- Covers the end of a table leg's arm and clamps the table's rim to a steel plate below it. Heights from the plate's top face, distances inward from the rim's wall.
- Rim: a ledge lies on the plate, 2 mm thick and 3.5 mm wide, with a 1.3 mm thick lip on its inner edge, top at 4.5 mm. A 10 mm wide notch in the ledge is there to stop rotation.
- Plate: 62 wide, 25 long, 2.5 thick. Two 4.2 x 13 tapping screws come up through it, 10.5 mm in and 24.5 mm either side of centre.
- Arm: a flat 37 wide and 3 thick lies on the plate and slides in from the table's middle. It carries a nut 11 mm across and 4 mm high, and shifts 2.5 mm each way.
- Glass lies above, underside at 16.5 mm, already fitted.
- A sideways push on the table twists the joint by about 18 Nm about the arm.
- Outdoors; 200,000 a year.

Moulded nylon (PA6) suits a hood with a hook, a key and screw bosses in one piece.

The clamping depends on where it touches. It bears on the lip's top and, through 6 mm long heels at its inner end, on the plate. Elsewhere its underside stays at least 0.3 mm clear, so the screws pinch the ledge rather than close on the plate. A hook reaches 2 mm behind the lip, and a key fills the notch.

It is 14 mm high. That leaves 2.5 mm under the glass: enough to lift the hook over the lip with 0.5 mm to spare.

The mouth is 39 mm wide for the 37 mm arm. The screws reach 10.2 mm into 9 mm bosses with 3.3 mm pilot holes. 18 Nm over their 49 mm spacing is about 367 N of lift at the lip on one side. The hood pivots on its heel's end, 22 mm from the lip and 14.5 mm from the screw, so that screw is pulled by 367 x 22 / 14.5, about 560 N, a grip still to be tested. The ears round the bosses are hollowed to walls near 2 mm, for even cooling.

CAD program (OpenSCAD, mm):

```openscad
// Socket.

$fn = 96;
RIM_FN = 1440; // for the arcs about the rim's axis
eps = 0.01;

HEIGHT = 720;
TOP_R = 450;
DRAFT = 1; // of the mouldings
WALL = 2; // of the mouldings
RIM_WALL = 1.5;
BEAD = 5; // a ledge inside the wall, measured from the outside of the rim
BEAD_T = 2;
LIP_W = 1.3; // stands on the bead's edge
LIP_H = 2.5;
NOTCH_W = 10; // in the bead, at each leg
NOTCH_R = 2;
WALL_R = TOP_R - RIM_WALL;
BEAD_R = TOP_R - BEAD;
LIP_R = BEAD_R + LIP_W;
LIP_TOP = BEAD_T + LIP_H; // above the bead's underside
GLASS_T = 5;
CUSHION_TOP = 3;
CUSHION_SQUEEZE = 0.8;
GLASS_TOP = HEIGHT - RIM_WALL - CUSHION_TOP + CUSHION_SQUEEZE;
GLASS_Z = GLASS_TOP - GLASS_T;
LEG_D = 24;
LEG_WALL = 1.5;
BUMPER_GAP = 3; // between arm and glass
ARM_Z = GLASS_Z - BUMPER_GAP - LEG_D / 2;
FLAT_T = 2 * LEG_WALL;
BEAD_Z = ARM_Z - FLAT_T / 2; // the flat and the rim's bead lie side by side on the clamp plate
SCREW_PILOT = 3.3;
CLIP_PLAY = 0.3; // to the rim's wall and bead
HOOK = 2; // reaches so far down behind the lip
SOCKET_W = 59;
SOCKET_L = 25;
SOCKET_CORNER_R = 2;
SOCKET_H = GLASS_Z - BEAD_Z - HOOK - 0.5; // it clears the glass while it is lifted over the lip
MOUTH_W = 39;
HEEL = 6;
BOSS_D = 9;
SCREW_SPOTS = [for (side = [1, -1]) [-10.5, side * 24.5]]; // x from the rim's wall

// How far a drafted wall leans in over a height
function inset(h, draft = DRAFT / 2) = h * tan(draft);

// A convex outline, extruded upwards and narrowing
module drafted(h, draft = DRAFT / 2) {
    hull() {
        linear_extrude(eps) children();
        translate([0, 0, h - eps])
            linear_extrude(eps) offset(delta = -inset(h, draft)) children();
    }
}

module rounded(r) {
    offset(r = r) offset(delta = -r) children();
}

// A strip that ends in an arc about the rim's axis: x from the rim's wall
module arc_strip(radius, length, width) {
    intersection() {
        translate([-WALL_R, 0]) circle(r = radius, $fn = RIM_FN);
        translate([-length, -width / 2]) square([length, width]);
    }
}

// Of socket and clamp plate: x from the rim's wall, which the nose follows.
module socket_outline(width) {
    rounded(SOCKET_CORNER_R) arc_strip(WALL_R - CLIP_PLAY, SOCKET_L, width);
}

// A hood over the arm's end. It hooks behind the rim's lip and is keyed in its notch. It touches the clamp plate
// only with its heels, so the two screws pinch the bead between socket and plate
bead = BEAD_R - WALL_R;
lip = LIP_R - WALL_R;
heel = HEEL - SOCKET_L;
ear = (SOCKET_W - MOUTH_W) / 2;

module hood() {
    translate([0, 0, SOCKET_H]) mirror([0, 0, 1])
        drafted(SOCKET_H) socket_outline(SOCKET_W);
}

module mouth() {
    translate([0, 0, -eps])
        drafted(SOCKET_H - WALL + eps) arc_strip(BEAD_R, 2 * SOCKET_L, MOUTH_W);
}

pocket_l = SOCKET_L - 3 * WALL;

module pockets() {
    for (spot = SCREW_SPOTS)
        translate([WALL - SOCKET_L + pocket_l / 2, spot.y, -eps])
            drafted(SOCKET_H - WALL + eps)
                rounded(WALL / 4) square([pocket_l, ear - 2 * WALL], center = true);
}

module bosses() {
    for (spot = SCREW_SPOTS)
        translate(spot)
            cylinder(h = SOCKET_H, r1 = BOSS_D / 2 - inset(SOCKET_H), r2 = BOSS_D / 2);
}

module pilots() {
    for (spot = SCREW_SPOTS)
        translate([spot.x, spot.y, -eps])
            cylinder(h = SOCKET_H + 2 * eps, r1 = SCREW_PILOT / 2, r2 = SCREW_PILOT / 2 - inset(SOCKET_H));
}

module rim() {
    sweep = 10; // wider than the socket
    translate([-WALL_R, 0, 0]) rotate([0, 0, -sweep / 2])
        rotate_extrude(angle = sweep, $fn = RIM_FN)
            translate([WALL_R, 0])
                polygon([
                    [0, -eps], [0, LIP_TOP - HOOK], [lip + CLIP_PLAY, LIP_TOP - HOOK], [lip + 0.1, LIP_TOP],
                    [bead - CLIP_PLAY, LIP_TOP], [bead - CLIP_PLAY - 0.1, CLIP_PLAY], [heel, CLIP_PLAY], [heel, -eps],
                ]);
}

// the key
key_x = -2 * CLIP_PLAY;
key_y = (NOTCH_W - CLIP_PLAY) / 2;
key_h = LIP_TOP - CLIP_PLAY;

module key() {
    difference() {
        translate([0, 0, LIP_TOP + eps]) mirror([0, 0, 1])
            drafted(key_h + eps, DRAFT)
                rounded(NOTCH_R)
                    translate([2 * bead, -key_y]) square([key_x - 2 * bead, 2 * key_y]);
        // its back follows the bead
        translate([-WALL_R, 0, CLIP_PLAY - eps])
            cylinder(h = key_h + 3 * eps, r1 = BEAD_R + 0.1 + inset(key_h, DRAFT), r2 = BEAD_R + 0.1, $fn = RIM_FN);
    }
}

module socket() {
    difference() {
        union() {
            difference() {
                hood();
                mouth();
                pockets();
            }
            bosses();
        }
        pilots();
        rim();
    }
    key();
}

socket();
```
